A belt drive on the side of a robot's upper arm needs a lid that keeps coolant out (IP67) and comes off for belt changes.

Datum: shoulder axis, z up the arm, x forward, y outward, mm. The arm's flat land is at y 76. Foam, 1.5 thick, goes between and should end up at 1. M3 threads in the land: (−54, 295), (42.5, 292), (−67.5, 225), (36.5, 225), (−74.5, 157), (35, 157).

The arm's outline at the joint, to be carried on: radius 50 about (0, 330); behind, radius 600 about (520, 125); in front, a hollow of radius 452 about (490, 175). Straight tangents join the first arc to the other two. Its lower flank slopes outward from y 50 at z 113 to y 76 at z 138.

Pulleys turn inside, Ø42 at (0, 330) and Ø32 at (−20, 174), out to y 88.5. The lower one can shift 2 mm up or down to set the belt's tension. Only knocks load the lid. 5,000 a year.

A thin shell with one open face, wanted 5,000 times a year, suits pressure die casting in A380. It leaves the die along y, with draft on its flanks and a 2.5 mm wall.

The outside is flat at y 93, so the inside lies at 90.5 and clears the turning pulleys by 2 mm, or 1 mm where the flank rounds in under the lower one. With that pulley at the low end of its travel, 0.3 mm is left there. The rim continues the arm's outline and lower flank, and the outer edge is rounded to 10 mm.

Six bosses carry the screws, with their heads sunk to y 86.8. The die's pins form the holes, so none are drilled. Round each hole a small metal stop stands 1 mm proud of the joint face and meets the arm. It sets the foam at 1 mm, and earths the cover to the arm. The screws are tightened to 0.8 N m: that puts about 1.3 kN on the stop's 12 mm², or 110 MPa, where A380 yields at about 160. The 1.2 N m usual for M3 would begin to crush it.

The part in FreeCAD (millimetres):

```python
"""Arm belt cover."""

import math

import FreeCAD as App
import Part
from FreeCAD import Vector

ARM_LENGTH = 330  # shoulder axis to elbow axis
X, Y = Vector(1, 0, 0), Vector(0, 1, 0)
COVER_WALL = 2.5
DRAFT = math.tan(math.radians(1.2))
GASKET_GAP = 1
CLEAR = {2.5: 2.9, 3: 3.4, 4: 4.5, 5: 5.5, 6: 6.6, 10: 11}
HEAD = {2.5: 4.5, 3: 5.5, 4: 7, 5: 8.5, 6: 10, 10: 16}  # ISO 4762
ARM = [(0, ARM_LENGTH, 52), (520, 125, 602), (0, 0, 69), (490, 175, -450)]
ARM_HALF = 50
FORK_LAND = 76
FORK_HALF = 93
ARM_STEP, ARM_EDGE = (113, 155), 10
ARM_SCREWS = [(-54, 295), (42.5, 292), (-67.5, 225), (36.5, 225), (-74.5, 157), (35, 157)]


def outline(circles, inset=0, y=0):
    """A side view that runs anticlockwise round circles (x, z, radius) and along the tangents between them."""
    rounds = [(Vector(x, y, z), r - inset) for x, z, r in circles]
    pairs = list(zip(rounds, rounds[1:] + rounds[:1]))
    normals = [math.atan2((b - a).z, (b - a).x) - math.acos((p - q) / (b - a).Length) for (a, p), (b, q) in pairs]
    edges = []
    for k, ((a, p), (b, q)) in enumerate(pairs):
        sweep = (normals[k] - normals[k - 1]) % math.tau - math.tau * (p < 0)
        ways = [Vector(math.cos(t), 0, math.sin(t)) for t in (normals[k - 1], normals[k - 1] + sweep / 2, normals[k])]
        edges.append(Part.Arc(*(a + way * p for way in ways)).toShape())
        edges.append(Part.LineSegment(a + ways[2] * p, b + ways[2] * q).toShape())
    return Part.Wire(edges)


def prism(circles, *levels):
    """A side view drawn along y through levels (y, inset)."""
    return Part.makeLoft([outline(circles, inset, y) for y, inset in levels], True, True)


ARM_SEAT = 86.8


def arm_skin(inset=0):
    """The belt side of the upper arm with its cover, or the room inside: a bowed side view, cut to a front view that steps out to the fork."""
    low, high = ARM_STEP
    steps = [(ARM_HALF, -90), (ARM_HALF, low + 0.4 * inset), (FORK_HALF, high + 0.4 * inset), (FORK_HALF, 400)]
    points = [Vector(-120, 0, -90), *(Vector(-120, inset - y, z) for y, z in steps), Vector(-120, 0, 400)]
    front = Part.Face(Part.makePolygon(points + points[:1])).extrude(X * 240)
    for (_, z), radius in zip(steps[1:3], (24 + inset, 22 - inset)):
        front = front.makeFillet(radius, [e for e in front.Edges if all(abs(v.Z - z) < 0.01 for v in e.Vertexes)])
    skin = prism(ARM, (-100, inset + 100 * DRAFT), (0, inset)).common(front).removeSplitter()
    # the rim of the stepped front, without the lines that cross it along x
    rim = [e for e in skin.Edges if e.BoundBox.YMax < -1 and e.BoundBox.ZLength > 0.01]
    return skin.makeFillet(ARM_EDGE - inset, rim).mirror(Vector(0, 0, 0), Y)


thread = 3
d, hole, joint = HEAD[thread] + 0.8, CLEAR[thread], FORK_LAND + GASKET_GAP
top = ARM_SEAT + 22

# the screw bosses, the pins that form the screw holes, and the stops that bear on the link
lugs, pins, stops = [], [], []
for x, z in ARM_SCREWS:
    lugs.append(Part.makeCone((d + 3.4) / 2, (d + 5.4) / 2, top - FORK_LAND + 3, Vector(x, FORK_LAND - 3, z), Y))
    pins.append(Part.makeCone(hole / 2, (hole + 0.4) / 2, ARM_SEAT - joint, Vector(x, joint, z), Y))
    pins.append(Part.makeCone(d / 2, (d + 1.2) / 2, top - ARM_SEAT, Vector(x, ARM_SEAT, z), Y))
    stop = Part.makeCone((hole + 1.8) / 2, (hole + 2) / 2, GASKET_GAP, Vector(x, FORK_LAND, z), Y)
    stops.append(stop.cut(Part.makeCylinder(hole / 2, GASKET_GAP, Vector(x, FORK_LAND, z), Y)))

hollow = arm_skin(COVER_WALL).cut(lugs)
part = arm_skin().common(Part.makeBox(400, 100, 600, Vector(-200, joint, -100)))
part = part.cut(hollow).removeSplitter()
part = part.cut(pins)

result = part.multiFuse(stops).removeSplitter()
Part.show(result)
```
